A robot track's carriage must press roller-lever switches near the ends of its travel, and keep a slow-down switch pressed from 791 mm before the end buffers until 60 mm into them.

- Lever: pivot 118 above the floor, 60 long, upright at rest. It trips at 20° and may turn to 70°.
- Roller: 18 across and 7 wide, running 326.5 to 333.5 from the bed's centre line.
- The part sits on the carriage's block carrier, 934 long, whose flat inner face is 334 out and whose lower edge is 190 high.
- Three seats, each 108 long, stand out from that face at the middle and 373 to either side.
- The roller presses with 10 N, at up to 2 m/s.
- 120 a year.

The switch has to stay pressed over 791 + 60 = 851 mm, so the cam runs the carrier's full 934. A 30° ramp at each end takes 17 mm and leaves a flat of 899.

The flat lies 10 below the carrier, at 180. The roller's centre is then at 171 and the lever leans acos(53 / 60) = 28°. The trip point at 20° is 3.4 mm higher, enough for wear and play.

Plate of 8 mm S235 covers the 7 mm roller with half a millimetre to spare each side. It is laser-cut, with notches 120 long round the three seats. Under them a strip 9 high remains. Four M5 screws stand about 300 apart; even taken as that strip alone, the span bends 0.06 mm under 10 N.

The two edges of the running face are broken on the mill, because a laser's burr would cut the roller, and the piece is blackened.

The part in build123d (millimetres):

```python
"""Limit cam. As long as the carriage, so that it holds a lever down all the way into the buffers. x runs along the carriage, y up from its lower edge."""

import math
from build123d import *

CLEAR = {3: 3.6, 4: 4.5, 5: 5.5, 6: 6.6, 8: 9, 10: 11, 12: 13.5, 16: 17.5}
BLOCKS = (-373, 0, 373)
CAR_L = 934
CARRIER_H = 100
CARRIER_PAD = 108
CAM_T, CAM_DROP, CAM_RAMP, CAM_TOP, CAM_SCREW_Z, CAM_SCREWS = 8, 10, 30, 25, 15, (-449, -150, 150, 449)
CAM_NOTCH_L, CAM_NOTCH_R, CAM_GAP = CARRIER_PAD + 12, 4, 1  # round the carrier's block seats

end, ramp = CAR_L / 2, CAM_DROP / math.tan(math.radians(CAM_RAMP))
with BuildPart() as cam:
    with BuildSketch():
        Polygon((-end, 0), (ramp - end, -CAM_DROP), (end - ramp, -CAM_DROP), (end, 0), (end, CAM_TOP), (-end, CAM_TOP), align=None)
        with Locations(*[(x, -CAM_GAP) for x in BLOCKS]):
            RectangleRounded(CAM_NOTCH_L, CARRIER_H, CAM_NOTCH_R, align=(Align.CENTER, Align.MIN), mode=Mode.SUBTRACT)
    extrude(amount=CAM_T)
    with Locations(*[(x, CAM_SCREW_Z) for x in CAM_SCREWS]):
        Hole(CLEAR[5] / 2)

result = cam.part
```
